Something has to lead the yarn to a winder's swinging spool from one fixed point, and that is this part. Datum: the spool's upright post at the housing's split; z up, crank toward −y.

The housing holds the guide in a channel 3.7 mm wide, open below, along y at x −15, z −21, from y 4.5 to 23.5. A leaf spring presses it in with 44 N. At y 4.5 there is room above the channel up to z −4.6, with a sprung tooth that can latch an upright end. The channel's +x wall runs on up beside this room; toward −x the room is open to x −34, and below, so that such an end can swing down. The housing's back is at y 37; the table is at z −28.6.

The spool's plate sweeps a radius of 80 mm up to z 95. Stay 10 mm clear of it. The yarn should leave at about z 100, on the −x side, pulling with up to 1 N toward the post.

Yarn must enter sideways, without threading. Off the table, the guide must fold down through 180° for the box. 100,000 a year, dry rooms.

One length of 3.5 mm mild steel wire does all of it, bent on a wire former and nickel plated.

The root lies in the channel and is the hinge. It runs back to y 57, 20 mm behind the housing, where an 84.5 mm arm turns off to the side and a 123.5 mm upright rises to the eye. The nearest point, the eye's tail, passes the plate at 28 mm.

At the other end a toe turns up 16 mm and stops 0.4 mm under the latch. The yarn pulls the toe against the channel's wall with about 123.5 / 16 = 7.7 N, so the guide cannot swing toward the spool. Bending at the foot of the upright is 123.5 / 4.2 = 29 MPa.

The eye is an open coil of one and a half turns with a 6.5 mm bore. Yarn slips in through the 2 mm gaps, led by a 22 mm tail. The ends are chamfered so they don't catch it.

CAD program (CadQuery, mm):

```python
"""Yarn guide. Its origin is where the root, which is its pivot along y, turns into the arm."""

from math import cos, pi, radians, sin
import cadquery as cq

WIRE_D, WIRE_BEND, WIRE_CHAMFER = 3.5, 4, 0.5
GUIDE_Y = 57
GUIDE_ARM = 84.5
GUIDE_H = 123.5
EYE_R, EYE_PITCH, EYE_ANGLE, TAIL = 5, 5.5, 555, 22
TOE_Y = 4.5
TOE_H = 16

toe, leaves = TOE_Y - GUIDE_Y, radians(EYE_ANGLE)
coil = [
    cq.Vector(EYE_PITCH * turn / 2 / pi - GUIDE_ARM, EYE_R * (1 - cos(turn)), GUIDE_H + EYE_R * sin(turn))
    for turn in (leaves * k / 16 for k in range(17))
]
tail_dir = cq.Vector(0, sin(leaves), cos(leaves))

arm = cq.Wire.makePolygon(
    [
        cq.Vector(0, toe, TOE_H),
        cq.Vector(0, toe, 0),
        cq.Vector(0, 0, 0),
        cq.Vector(-GUIDE_ARM, 0, 0),
        coil[0],
    ]
).fillet(WIRE_BEND)
eye = cq.Edge.makeSpline(coil, tangents=[cq.Vector(0, 0, 1), tail_dir], scale=False)
tail = cq.Edge.makeLine(eye.endPoint(), eye.endPoint() + tail_dir * TAIL)
path = cq.Wire.assembleEdges([*arm.Edges(), eye, tail])

guide = (
    cq.Workplane("XY", origin=(0, toe, TOE_H))
    .circle(WIRE_D / 2)
    .sweep(path, transition="transformed")
    .faces("%PLANE")
    .edges()
    .chamfer(WIRE_CHAMFER)
)

result = guide
```
